The lid closes a water channel in an aluminium plate that is cooled from both faces. Datum: middle of the plate.

The plate is 50 × 298 mm. Its channel is 40 × 288 mm with 7 mm corners, and a folded fin, 236 mm long and joined to the lid, fills the middle. The joint must hold water at a test pressure of 1.5 bar, without flux or copper, since the coolant also runs through aluminium.

Five thermoelectric modules, 40 mm square at 47 mm pitch along the centre line, are pressed on the outside at 1.26 MPa. Their seat must be flat to 0.025 mm in 25 after all joining is done. The heat sink over them is 248 mm long. Two hose barbs, with 15 mm collars and 8.9 mm pilots, stand on the lid at ±139 mm from the middle.

One is used in each unit, 2,000 a year.

The joint has to be all metal and free of flux, which points to vacuum brazing, so the lid is 6061 aluminium like its neighbour. It covers the full 50 × 298 mm and leaves a 5 mm land round the channel for the filler.

Brazing heat warps a thin plate, so flatness must come afterwards. I laser-cut the lid 2 mm thick and skim 0.2 mm off the middle 248 mm once it is joined. The five modules span 228 mm and lie wholly on that band. At the ends the full 2 mm stays under the barbs, whose collars begin 7.5 mm outside the skimmed band.

The fin props the lid under the modules. Beyond it the lid spans 26 mm alone: at 1.5 bar the bending stress is at most 0.5 × 0.15 × (26/1.8)² = 16 MPa.

Two 9 mm holes locate the barbs' pilots with 0.05 mm of play all round.

CAD program (build123d, mm):

```python
"""Cold plate lid."""

from build123d import *

ON = (Align.CENTER, Align.CENTER, Align.MIN)
CUT = Mode.SUBTRACT
SINK_H = 248
PLATE_W = 50
PLATE_L = 298
LID_T = 1.8
PORT_Z = 139
SKIM = 0.2
PILOT_D = 9


def slab(w, h, r, thickness):
    with BuildPart() as part:
        with BuildSketch():
            RectangleRounded(w, h, r)
        extrude(amount=thickness)
    return part.part


with BuildPart() as part:
    add(slab(PLATE_W, PLATE_L, 1, LID_T + SKIM))
    with Locations((0, 0, LID_T)):
        Box(PLATE_W, SINK_H, SKIM, align=ON, mode=CUT)  # the modules' seat, skimmed after brazing
    with GridLocations(0, 2 * PORT_Z, 1, 2):
        Hole(PILOT_D / 2)

result = part.part
```
